- Output end of a planetary gearbox: holds the output shaft's bearings and passes the gear reaction into the machine.
- Datum: mounting face, z = 0, positive into the gearbox.
- Bracket: 60 mm square pad, 38.1 mm through bore, four M5 threads on a 47.14 mm square. Screws enter from the gearbox side; heads are 8.5 mm across.
- Ring gear: 58 mm barrel starting at z = 17, with a recess 45 mm across and 3 deep, and eight M4 threads on a 51.5 mm circle, the first 22.5° from a side's centre line. These screws go in from the mounting face, and their heads must not stand proud.
- Two sealed bearings, 35 mm outside, at z = -2 to 8 and 9.5 to 19.5.
- Loads: 60 Nm peak; 760 N on the front bearing, 520 N opposed on the rear; 220 N thrust either way.
- Workshop dust and splashes.
- 3,000 a year.

Seats, spigots and holes need cutting in any case, so I turn the flange from sawn square 6061-T6 bar, then drill, mill and anodise it.

Both 35 mm seats and the ring's spigot are finished in one chucking, to keep shaft and gears on one axis. Between the seats stands a rib 1.5 mm wide with a 32 mm hole. Each bearing pushes against it in one thrust direction.

The front bearing reaches into the pilot, which is 38.06 mm across and 2 mm high, so the wall there is only 1.5 mm. The bracket's bore surrounds it. The other spigot is 44.96 × 2.5 mm, just short of the recess floor.

The plate is 8 mm thick. Behind it a 60 mm neck tapers to the 58 mm barrel, and four 10 mm scallops make room for the M5 heads. Eight counterbores, 4.5 mm deep, sink the 4 mm high M4 heads below the mounting face.

The model, in FreeCAD:

```python
"""Output flange."""

import math
import FreeCAD as App
import Part
from FreeCAD import Vector

FRAME, CORNER_R, CORNER_D = 60, 5, 80
BARREL_D = 58  # the heads of M5 mounting screws pass beside it
RECESS_D = 45  # the ring gear's recess, which centres the flange
EDGE = 0.3
NEMA_SQUARE, NEMA_PILOT = 47.14, 38.1  # NEMA 23: the motor's seat, repeated on the output face
SLIP = 0.04  # a spigot's play in its bore
SCREW_HOLE = 4.5
SCREW_BORE = 8
SCREW_R, SCREW_ANGLE = (RECESS_D + BARREL_D) / 4, 22.5  # in the middle of the ring's wall
FLANGE_SCREWS = 8  # their friction carries the output torque
PLATE_T, FLANGE_L = 8, 17
NECK_D, NECK_L, NECK_R = FRAME, 4, 0.5  # beyond it the neck tapers down to the barrel
MOUNT_HOLE = 5.5
SCALLOP_D = 10  # room for the heads of the mounting screws
PILOT_H = 2  # NEMA 23 pilot on the output face
FLANGE_BORE_DEPTH = 4.5  # the housing screws are sunk in the output face
RIB_D, RIB_W = 32, 1.5  # between the outer rings of the two bearings
SPIGOT_H = 2.5
OUT_BEARING_D = 35
OUT_BEARING_W = 10
RIB_Z = OUT_BEARING_W - PILOT_H
REAR_BEARING_Z = RIB_Z + RIB_W
SEAM_ANGLE = 49.2  # the seam of the turned faces falls in a scallop, beside the plate's corner


def half_section(*corners):
    """The face of a turned piece, from corners (diameter, z) or (diameter, z, chamfer)."""
    places = [Vector(d / 2, 0, z) for d, z, *_ in corners]
    points = []
    for i, (place, corner) in enumerate(zip(places, corners)):
        if len(corner) == 3:
            for neighbour in (places[i - 1], places[(i + 1) % len(places)]):
                points.append(place + (neighbour - place).normalize() * corner[2])
        else:
            points.append(place)
    return Part.Face(Part.makePolygon(points + points[:1]))


def screw_places(count):
    angles = [math.radians(SCREW_ANGLE + i * 360 / count) for i in range(count)]
    return [Vector(SCREW_R * math.cos(a), SCREW_R * math.sin(a), 0) for a in angles]


def nema_places():
    half = NEMA_SQUARE / 2
    return [Vector(x, y, 0) for x in (-half, half) for y in (-half, half)]


end, spigot, pilot = FLANGE_L + SPIGOT_H, RECESS_D - SLIP, NEMA_PILOT - SLIP
flange = half_section(
    (OUT_BEARING_D, -PILOT_H, EDGE), (pilot, -PILOT_H, EDGE), (pilot, 0), (CORNER_D, 0, EDGE), (CORNER_D, PLATE_T), (NECK_D, PLATE_T), (NECK_D, PLATE_T + NECK_L),
    (BARREL_D, FLANGE_L), (spigot, FLANGE_L), (spigot, end, EDGE), (OUT_BEARING_D, end, EDGE),
    (OUT_BEARING_D, REAR_BEARING_Z), (RIB_D, REAR_BEARING_Z), (RIB_D, RIB_Z), (OUT_BEARING_D, RIB_Z)).revolve(Vector(0, 0, 0), Vector(0, 0, 1), 360)
neck_edges = [e for e in flange.Edges if isinstance(e.Curve, Part.Circle)
              and math.isclose(e.Curve.Radius, NECK_D / 2, abs_tol=1e-5)
              and math.isclose(e.Curve.Center.z, PLATE_T, abs_tol=1e-5)]
flange = flange.makeFillet(NECK_R, neck_edges)
flange = flange.rotated(Vector(0, 0, 0), Vector(0, 0, 1), SEAM_ANGLE)

frame = Part.makeBox(FRAME, FRAME, 2 * end, Vector(-FRAME / 2, -FRAME / 2, -end))
frame = frame.makeFillet(CORNER_R, [e for e in frame.Edges if e.BoundBox.ZLength > end])
flange = flange.common(frame)

for place in nema_places():
    flange = flange.cut(Part.makeCylinder(SCALLOP_D / 2, FLANGE_L, place + Vector(0, 0, PLATE_T)))
    flange = flange.cut(Part.makeCylinder(MOUNT_HOLE / 2, 2 * end, place - Vector(0, 0, end)))
for place in screw_places(FLANGE_SCREWS):
    flange = flange.cut(Part.makeCylinder(SCREW_BORE / 2, FLANGE_BORE_DEPTH + PILOT_H, place - Vector(0, 0, PILOT_H)))
    flange = flange.cut(Part.makeCylinder(SCREW_HOLE / 2, 2 * end, place - Vector(0, 0, PILOT_H)))

result = flange.removeSplitter()
Part.show(result)
```
